The emitter of a vertical light beam hangs over the front of a coil, and this arm carries it. Its support is a post 20 mm wide and 15 mm thick, with two M4 threads in its top, 12 mm apart across the width. The beam lies 124 mm out from the middle of that post. The emitter has an M4 nose 12 mm long that enters from above and is held by a 2 mm nut below. A clear cover, 20.2 mm wide inside, fits over the end and takes M3 screws from one side, 18 and 40 mm behind the beam. Emitter, cover and arm together weigh less than 0.5 N. The receiver, about 130 mm below, must stay lit, and metal near the coil is unwelcome. Five a year.

The emitter's nose sets the thickness: 12 mm less the 2 mm nut leaves 10 at most, and I use 8. The width is 20 mm, flush with the post and a sliding fit in the cover. Clear acrylic, milled and polished, keeps metal away from the coil.

Sag is the thing to check on a slender plastic arm. Taking 0.3 N at the beam, it is 0.3 x 124³ / (3 x 3000 x 853) = 0.07 mm, and that is along the beam. What moves the light sideways is the tilt of the arm's end, 0.3 x 124² / (2 x 3000 x 853) = 0.0009 rad. Over the 130 mm down to the receiver that makes 0.12 mm, too little to move the beam off it.

The bar runs from the post's rear face to 7 mm past the beam, 138.5 mm in all. Two 4.5 mm holes take the post's screws and a third takes the nose. The M3 holes for the cover are tapped through the width at half thickness, 2.5 mm from either face.

The model, in OpenSCAD:

```openscad
// Long arm.

$fn = 96;

CLEAR_4 = 4.5;  // ISO 273 medium
LONG_REACH = 124;
STAND_W = 20;
UPRIGHT_T = 15;
STAND_SCREWS = 12;
ARM_T = 8;
ARM_NOSE = 7;
GUARD_SCREWS = [-40, -18];

eps = 0.01;

function pair(x, spacing) = [[x, -spacing / 2], [x, spacing / 2]];

difference() {
    translate([-UPRIGHT_T / 2, -STAND_W / 2, 0])
        cube([UPRIGHT_T / 2 + LONG_REACH + ARM_NOSE, STAND_W, ARM_T]);

    for (p = concat(pair(0, STAND_SCREWS), [[LONG_REACH, 0]]))
        translate([p[0], p[1], -eps])
            cylinder(d = CLEAR_4, h = ARM_T + 2 * eps);

    for (x = GUARD_SCREWS)
        translate([LONG_REACH + x, 0, ARM_T / 2])
            rotate([90, 0, 0])
                cylinder(d = 3, h = STAND_W + 2 * eps, center = true);
}
```
